- One corner of the lower ring that keeps walls away from a quadcopter's propellers.
- Datum: craft's centre, x and y parallel to the ring's sides, in mm. This corner lies toward +x +y.
- An arm 20 wide lies on top along the diagonal and ends 177 out; M3 at 170 out.
- Straight bars, 10 wide, continue both sides: M3 at (169.5, 70) and (70, 169.5).
- Posts 6 in diameter stand on it at (169.5, 84.5) and (84.5, 169.5), M3. They carry the upper ring, 39 above this one and as wide, which has no spokes of its own and meets walls too.
- The propeller turns above, 63.5 in radius about (88.4, 88.4). Keep 10 or more outside its tips.
- Nothing may reach beyond x or y = 200.
- The 1.2 kg craft meets walls at 1 m/s; pieces mustn't fly off.
- 1,200 a year.

A guard should give and spring back, so this is polycarbonate, 3 mm thick, routed flat. The rail is 10 mm wide, like the bars. Its inner edge at 164.5 mm leaves 12.6 mm to the blade tips, and the outside reaches 174.5 mm. The corner turns at R32 outside, so it slides along a wall instead of catching.

A spoke 10 mm wide runs along the diagonal from 163 mm out to the rail. It overlaps the arm by 14 mm and joins the rail with R3 blends. One screw is enough there, because the bars stop the corner from turning.

The spoke is strong in its plane and weak across it. Beside the screw hole the section is 6.6 x 3² / 6 = 9.9 mm³, so at 60 MPa a downward push of 60 x 9.9 / 58.5 = 10 N on the rail starts to yield it. I accept that for hits on this ring, since they come from the side.

A side hit on the upper ring does bend the spoke across, with a lever of 39 + 3 = 42 mm. A spoke that took it alone would yield at 60 x 9.9 / 42 = 14 N, and stopping 1.2 kg from 1 m/s within 10 mm takes 60 N on average. The bars and posts share this among the four spokes, but even equal shares are 60 / 4 = 15 N each, so the spoke as drawn is too weak. It must become 16 mm wide, which gives 12.6 x 3² / 6 = 18.9 mm³ and yields at 60 x 18.9 / 42 = 27 N. How evenly the spokes share is open. Before the batch is routed, swing a craft with the wider spokes and without propellers into a wall at 1 m/s, upper ring first. If a spoke stays bent, make it 20 mm wide, like the arm, which gives 16.6 x 3² / 6 = 24.9 mm³, and swing again.

The model, in FreeCAD:

```python
"""Lower corner."""

import math
import FreeCAD as App
import Part
from FreeCAD import Vector

THICK = 3
M3_HOLE = 3.4
TIP_SCREW_U = 170
GUARD_HALF, RAIL_W, GUARD_R = 169.5, 10, 32
GUARD_POST_AT, BAR_SCREW_AT, RAIL_END = 84.5, 70, 8
SPOKE_END = 163


def turned(u, v, angle):
    c, s = math.cos(math.radians(angle)), math.sin(math.radians(angle))
    return u * c - v * s, u * s + v * c


def drill(shape, points, d):
    return shape.cut([Part.makeCylinder(d / 2, THICK + 2, Vector(x, y, -1)) for x, y in points])


def fillet_upright(shape, radius, chosen):
    """Round the upright edges whose x, y is chosen."""
    edges = [e for e in shape.Edges
             if e.BoundBox.ZLength > THICK / 2 and chosen(e.CenterOfMass.x, e.CenterOfMass.y)]
    return shape.makeFillet(radius, edges)


def rounded_block(start, end, radius):
    """A square block with its +x +y corner rounded."""
    block = Part.makeBox(end - start, end - start, THICK, Vector(start, start, 0))
    return fillet_upright(block, radius, lambda x, y: min(x, y) > end - 0.1)


def corner_body():
    """The quarter of a ring that lies toward +x +y, with a spoke to the arm."""
    end, outside = BAR_SCREW_AT - RAIL_END, GUARD_HALF + RAIL_W / 2
    body = rounded_block(end, outside, GUARD_R).cut(rounded_block(0, outside - RAIL_W, GUARD_R - RAIL_W))
    body = fillet_upright(body, 2, lambda x, y: min(x, y) < end + 0.1)

    rail = GUARD_HALF * math.sqrt(2) - (GUARD_R - RAIL_W / 2) * (math.sqrt(2) - 1)
    spoke = Part.makeBox(rail - SPOKE_END, RAIL_W, THICK, Vector(SPOKE_END, -RAIL_W / 2, 0))
    spoke = fillet_upright(spoke, 3, lambda x, y: True)
    spoke = spoke.rotated(Vector(0, 0, 0), Vector(0, 0, 1), 45)
    body = body.fuse(spoke).removeSplitter()
    return fillet_upright(body, 3, lambda x, y: abs(x - y) < RAIL_W and math.hypot(x, y) > rail - RAIL_W)


def corner_holes():
    """At each end, one for the bar and one for the post."""
    return [hole for at in (BAR_SCREW_AT, GUARD_POST_AT) for hole in ((GUARD_HALF, at), (at, GUARD_HALF))]


corner = drill(corner_body(), corner_holes() + [turned(TIP_SCREW_U, 0, 45)], M3_HOLE)

result = corner
Part.show(result)
```
